- Shows at a circuit breaker's front whether its contacts are open or closed, and may never lag behind them.
- Datum: the axis of a fixed shaft, 7.94 in diameter, at the mechanism's centre plane. Sizes in mm.
- On the shaft, a pawl's face lies 2.5 left of the datum and a frame plate 28 left. The flag also keeps the pawl in place.
- Driving pin: 8 in diameter, from 9.3 to 12.3 left. Open, it stands 30.1 behind the axis and 1.3 above; closed, 41.1 behind and 22.3 below. It moves in about 30 ms.
- The face of the pin's crank lies 12.3 left. The pole shaft that carries the crank is 14 in diameter, 56 behind the axis and 1 below. Links of the mechanism sweep past the pin's free end, with their faces 9 left.
- Window: 10 to 22 left, 12 to 21 below the axis; the pane's back is 32.5 in front. A different field must fill it in each position.
- A fixed spring hook reaches 28.3 from the axis behind the window, 16 to 28 left.
- 12,500 cycles; 4,000 a year.

Both positions have to be driven, so a fork embraces the pin. No spring is needed that could fail and leave a false sign. The slot is 8.2 mm wide for the 8 mm pin, which slides 16.6 mm along it while the flag turns 30°.

- The fields lie on a drum of 31 mm radius. It curves away from the pane, from 3.9 mm behind it at the window's upper edge to 9.7 mm at the lower one. Seen from straight ahead, the window shows 20° of it. With the 30° of turn and a little spare, that makes a sector of 53°. It is 13 mm wide for a 12 mm window.
- The drum comes out of the mould all white, and both positions would look alike. So the fields are pad-printed on it before the flag is fitted, in two-component ink for polyamide: a green one with an O on the upper 22° for open, and a red one with an I on the lower 21° for closed. Both signs are left white. The pane stays 1.5 mm clear of the print. The 10° between the fields stay plain, which keeps the closed field out of sight when one looks at the open flag from a little above.
- The drum is a wall about 2 mm thick on a 2.5 mm web, open toward the frame plate. The spring hook stands inside it with about 0.7 mm to spare.
- The hub is 25.1 mm long with a bore of 8.2 mm. It fills the room between pawl and plate with 0.2 mm at each end.
- The hub does not keep the flag quite square. Its draft opens the bore to 8.3 and 8.5 mm at the ends, so the flag can lean by 1.1°. That moves the fork's end 0.9 mm sideways, and the play along the shaft adds 0.1 mm. A fork as thick as the web would have the links only 0.5 mm beside it, and they could catch its edges. So the fork is 1.5 mm thick, and its right face lies 1 mm further left than the web's. The links pass 1.5 mm beside it, and 0.5 mm is left when the flag leans. The pin still reaches through the whole thickness of the fork.

Drum, fork and hub come out of one mould. PA6 with glass fibre makes the thin prongs stiff for the fast swing.

CAD program (FreeCAD, mm):

```python
"""Contact flag. A pin of the pole shaft works its fork both ways.

Drawn open, from the brief's datum: x points to the rear, y up and z to the right, so what lies left has a negative z.
"""

import FreeCAD as App
import Part
from FreeCAD import Vector
from math import atan2, cos, degrees, radians, sin, tan


def polar(radius, angle, about=Vector(0, 0, 0)):
    return about + Vector(radius * cos(radians(angle)), radius * sin(radians(angle)), 0)


def heading(a, b):
    return degrees(atan2(b.y - a.y, b.x - a.x))


draft_angle = 0.5  # on all mouldings
slip = 0.2  # play of moulded and cut fits
knockout_at = (1.4, 156)
lever_thickness = 5
flag_thickness = 2.5
flag_y = 10.75
frame_y = 28
pin_d = 8
shaft_at = Vector(0, knockout_at[1], 0)
crank_radius = 26
signal_crank = 175
pawls_at = Vector(-56, 157, 0)
signal_at = polar(crank_radius, signal_crank, shaft_at)
flag_radius, flag_width, flag_hub = 31, 13, 6
fork_setback = 1  # how far the fork's right face lies left of the web's: a leaning flag clears the links


def outline(*curves):
    return Part.Face(Part.Wire([curve.toShape() for curve in curves]))


def web(a, b, radius):
    """The taut outline round two circles of the same radius."""
    along = heading(a, b)
    a_left, a_back, a_right = [polar(radius, along + turn, a) for turn in (90, 180, 270)]
    b_right, b_front, b_left = [polar(radius, along + turn, b) for turn in (-90, 0, 90)]
    return outline(
        Part.Arc(a_left, a_back, a_right),
        Part.LineSegment(a_right, b_right),
        Part.Arc(b_right, b_front, b_left),
        Part.LineSegment(b_left, a_left),
    )


def prism(face, start, end):
    """The face in XY, extruded from start to end along z."""
    return face.translated(Vector(0, 0, start)).extrude(Vector(0, 0, end - start))


def drafted(radius, start, end, angle=draft_angle):
    """A disc extruded from start to end, narrowing toward its end by the draft."""
    height = abs(end - start)
    return Part.makeCone(radius, radius - height * tan(radians(angle)), height,
                         Vector(0, 0, start), Vector(0, 0, end - start))


# A drum sector on the pawl shaft, with an arm that a pin of the mechanism works. z = 0 is the centre plane.
inner, outer, rim = [-(flag_y + reach - flag_thickness / 2) for reach in (0, flag_thickness, flag_width)]
span = (201, 254)

# sector, its two straight sides drafted too; printed with O from 201 to 223 degrees, and with I from 233 to 254
drum = drafted(flag_radius, inner, rim)
size = 2 * flag_radius
for angle, low, tilt in ((span[0], 0, draft_angle), (span[1], -size, -draft_angle)):
    side = Part.makeBox(2 * size, size, size, Vector(-size, low, -size / 2))
    turn = App.Rotation(Vector(0, 0, 1), angle) * App.Rotation(Vector(1, 0, 0), tilt)
    side.Placement = App.Placement(Vector(0, 0, inner), turn)
    drum = drum.common(side)
drum = drum.cut(drafted(flag_radius - 2, rim, outer))

# fork
root, length = polar(-0.5, 0, signal_at - pawls_at), 18.5
head = outline(
    Part.Arc(root + Vector(0, 7, 0), root + Vector(-7, 0, 0), root + Vector(0, -7, 0)),
    Part.LineSegment(root + Vector(0, -7, 0), root + Vector(length - 1, -7, 0)),
    Part.Arc(root + Vector(length - 1, -7, 0),
             polar(1, -45, root + Vector(length - 1, -6, 0)),
             root + Vector(length, -6, 0)),
    Part.LineSegment(root + Vector(length, -6, 0), root + Vector(length, 6, 0)),
    Part.Arc(root + Vector(length, 6, 0),
             polar(1, 45, root + Vector(length - 1, 6, 0)),
             root + Vector(length - 1, 7, 0)),
    Part.LineSegment(root + Vector(length - 1, 7, 0), root + Vector(0, 7, 0)),
)
slot = web(root, root + Vector(length, 0, 0), (pin_d + slip) / 2)
fork_face = inner - fork_setback
fork = prism(web(Vector(0, 0, 0), root, 5), fork_face, outer).fuse(prism(head, fork_face, outer))
fork = fork.cut(prism(slot, inner + 1, outer - 1))

drum = drum.fuse(fork)
drum = drum.cut(Part.makeCylinder(flag_hub - 1.5, 2 * frame_y, Vector(0, 0, -frame_y)))

# hub, drafted both ways from a parting at the inner face
hub = []
for end in (-(frame_y - slip), -(lever_thickness / 2 + slip)):
    bore = drafted((pin_d + slip) / 2, inner, end, -draft_angle)
    hub.append(drafted(flag_hub, inner, end).cut(bore))

result = drum.multiFuse(hub).removeSplitter()
Part.show(result)
```
